This part carries a robot's head on its two lift rods and ties the torso's shells to them. Heights are from the rods' top faces; y is toward the rear.

The rods are 8 mm thick, at x = ±10, y = 0, and tapped M4. Moving bushings rise to 0.5 mm below their tops, so nothing may hang lower. The torso's front and rear shells meet at x = ±32, height 8, where their screw bosses leave a slot from y = 7 to 9. The head's four bosses end at y = 9, at x = ±13.5 and heights 25.5 and 34, for 2.2 mm screws from the front. The way up to them, through the torso's roof, whose underside is at height 12.2, and the head's floor, is open only over x = ±21 and y = -8 to 10. A 2.4 mm cable with its plug, 10 mm wide, must pass from rear to front near x = 0, above height 7, and be laid in from above.

Worst load: 20 N backward at the top of the head, at height 115. Indoor use; 20,000 a year.

All the fixings lie in two planes, one on the rods and one at y = 7 to 9, so a single bend in 2 mm sheet joins them. I stamp it from galvanised steel, which needs no further coating indoors: pierced, blanked, then bent to a 2 mm inside radius.

The upright is 40 mm wide. Two ears reach out to x = ±36.5 and are clamped between the torso's shells. A slot open at the top, 15 mm wide there and 12 mm at its floor, lets the cable be laid in.

That slot makes the section through the lower pair of head screws the weak one: 21 mm wide between slot, holes and edges, or 21 x 2² / 6 = 14 mm³. The push brings 20 x (115 - 25.5) = 1790 N mm, so 128 MPa, under the 140 MPa at which soft sheet steel begins to yield. In 1.5 mm sheet it would be about 230 MPa.

The model, in OpenSCAD:

```openscad
// Neck bracket.

$fn = 96;

CLEAR = 2.6;
ROD_X = 10;
ROD_TOP = 137;
TORSO_SCREW = [32, 145];
BRACKET_THICK = 2;
BRACKET_Y = 7;
BRACKET_HALF = 20;
BRACKET_TOP = 175;
NECK_SCREW_X = 13.5;
NECK_SCREW_Z = [162.5, 171];
BRACKET_GAP = [7.5, 6, 144];  // half widths at top and floor, and the floor, of the way for the leads
BRACKET_FRONT = -6.5;
BRACKET_EAR = [36.5, 141.4, 148.6];
ROD_HOLE = 4.3;
CORNER = 1;

eps = 0.01;
t = BRACKET_THICK;

function both(x, y) = [[-x, y], [x, y]];

RODS = both(ROD_X, 0);
NECK_SCREWS = [for (z = NECK_SCREW_Z) each both(NECK_SCREW_X, z)];
BRACKET_HOLES = [
    for (at = concat(both(TORSO_SCREW[0], TORSO_SCREW[1]), NECK_SCREWS))
        [at[0], at[1] - ROD_TOP]
];

// Rounds the inner corners, then the outer ones.
module rounded(r) {
    offset(r = r) offset(delta = -r)
        offset(r = -r) offset(delta = r)
            children();
}

// The foot, the bend and the root of the leg, as y and z.
module foot_profile() {
    root = BRACKET_EAR[1] - ROD_TOP + 1;  // ends inside the leg, below the gap
    step = 90 / 24;
    polygon([
        [BRACKET_FRONT, 0],
        for (i = [0:24]) let (a = -90 + i * step)
            [BRACKET_Y - t + 2 * t * cos(a), 2 * t + 2 * t * sin(a)],
        [BRACKET_Y + t, root],
        [BRACKET_Y, root],
        for (i = [0:24]) let (a = -i * step)
            [BRACKET_Y - t + t * cos(a), 2 * t + t * sin(a)],
        [BRACKET_FRONT, t]
    ]);
}

// The upright leg as x and height above the rods, from the underside of the ears up.
module bracket_leg_outline() {
    tip = BRACKET_EAR[0];
    low = BRACKET_EAR[1] - ROD_TOP;
    high = BRACKET_EAR[2] - ROD_TOP;
    top = BRACKET_TOP - ROD_TOP;
    gap_floor = BRACKET_GAP[2] - ROD_TOP;
    polygon([
        [-tip, low], [tip, low], [tip, high],
        [BRACKET_HALF, high], [BRACKET_HALF, top],
        [BRACKET_GAP[0], top], [BRACKET_GAP[1], gap_floor],
        [-BRACKET_GAP[1], gap_floor], [-BRACKET_GAP[0], top],
        [-BRACKET_HALF, top], [-BRACKET_HALF, high],
        [-tip, high]
    ]);
}

module leg() {
    translate([0, BRACKET_Y + t, 0])
        rotate([90, 0, 0])
            linear_extrude(t)
                difference() {
                    rounded(CORNER) bracket_leg_outline();
                    for (at = BRACKET_HOLES)
                        translate(at) circle(d = CLEAR);
                }
}

module foot() {
    difference() {
        rotate([90, 0, 90])
            linear_extrude(2 * BRACKET_HALF, center = true)
                foot_profile();
        for (at = RODS)
            translate([at[0], at[1], -eps])
                cylinder(d = ROD_HOLE, h = t + 2 * eps);
    }
}

union() {
    foot();
    leg();
}
```
